Two low beams run lengthwise under a small rover. Each carries half of the payload and steadies the lower ends of the wheels' guide poles. Distances are from the beam's middle.

- Welded on top: 30 mm square posts at 0, ±310 and ±440 mm.
- Welded to the outer side: pole lugs, 40 mm wide, centred at ±310 and ±440 mm.
- Welded to the inner side: a 30 mm tie at ±375 mm.
- A thin sheet floor lies on top and is held by 4.2 mm tapping screws at ±55 and ±150 mm.
- Payload with shock: 300 N down at the middle.
- A wheel at full travel pulls each of its two lugs outwards with 700 N.
- Moving wheel parts pass 29 mm outboard of the beam's axis.
- Both ends get welded covers. Two beams a year.

A 30 x 30 x 1.5 mm steel tube matches the posts' width and leaves 14 mm to the moving wheel parts. It is sawn to 920 mm, so that the outermost lugs, whose edges lie 460 mm from the middle, are welded over their full width.

Between the inner posts the span is 620 mm. The payload gives 300 x 620 / 4 = 46.5 N m, about 35 MPa at the middle, where the vent hole weakens the tube. Sideways, the lugs pull 65 mm from the tie: 700 x 65 / 1464 = 31 MPa. A thicker wall would only add mass.

Four 3.3 mm pilot holes in the top wall take the floor's tapping screws. Because covers close both ends, a 4 mm hole in the underside lets hot air out during welding.

CAD program (build123d, mm):

```python
"""Spine."""

import math
from build123d import *

RAIL_W = 30
TUBE, TUBE_R = 30, 3
TUBE_WALL = 1.5
MITRE = 22.5
VENT_D = 4  # lets the air out of closed tubes in welding
SPINE_L = 920
TUB_SCREW_Y = (55, 150)
LOW = (Align.CENTER, Align.CENTER, Align.MIN)
CUT = Mode.SUBTRACT
PILOT = {2.9: 2.3, 3.5: 2.8, 4.2: 3.3}


def rounds(points, d, z0, z1, mode=CUT):
    """Upright holes, or with Mode.ADD bosses, from z0 to z1."""
    with Locations(*[(x, y, min(z0, z1)) for x, y in points]):
        Cylinder(d / 2, abs(z1 - z0), align=LOW, mode=mode)


MITRE_LOSS = RAIL_W * math.tan(math.radians(MITRE))
SPINE_HOLES = [(s * y, 0) for s in (-1, 1) for y in TUB_SCREW_Y]
length = SPINE_L
height = TUBE
mitred = False
holes = SPINE_HOLES

with BuildPart() as part:
    with BuildSketch(Plane.YZ):
        RectangleRounded(TUBE, height, TUBE_R)
        RectangleRounded(TUBE - 2 * TUBE_WALL, height - 2 * TUBE_WALL, TUBE_R - TUBE_WALL, mode=CUT)
    extrude(amount=length / 2 + TUBE * mitred, both=True)
    if mitred:
        with BuildSketch():
            Polygon((-length / 2 - MITRE_LOSS, -TUBE), (length / 2 + MITRE_LOSS, -TUBE), (length / 2 - MITRE_LOSS, TUBE), (-length / 2 + MITRE_LOSS, TUBE), align=None)
        extrude(amount=height, both=True, mode=Mode.INTERSECT)
    rounds([(0, 0)], VENT_D, -height / 2, 0)
    if holes:
        rounds(holes, PILOT[4.2], 0, height / 2)

result = part.part
```
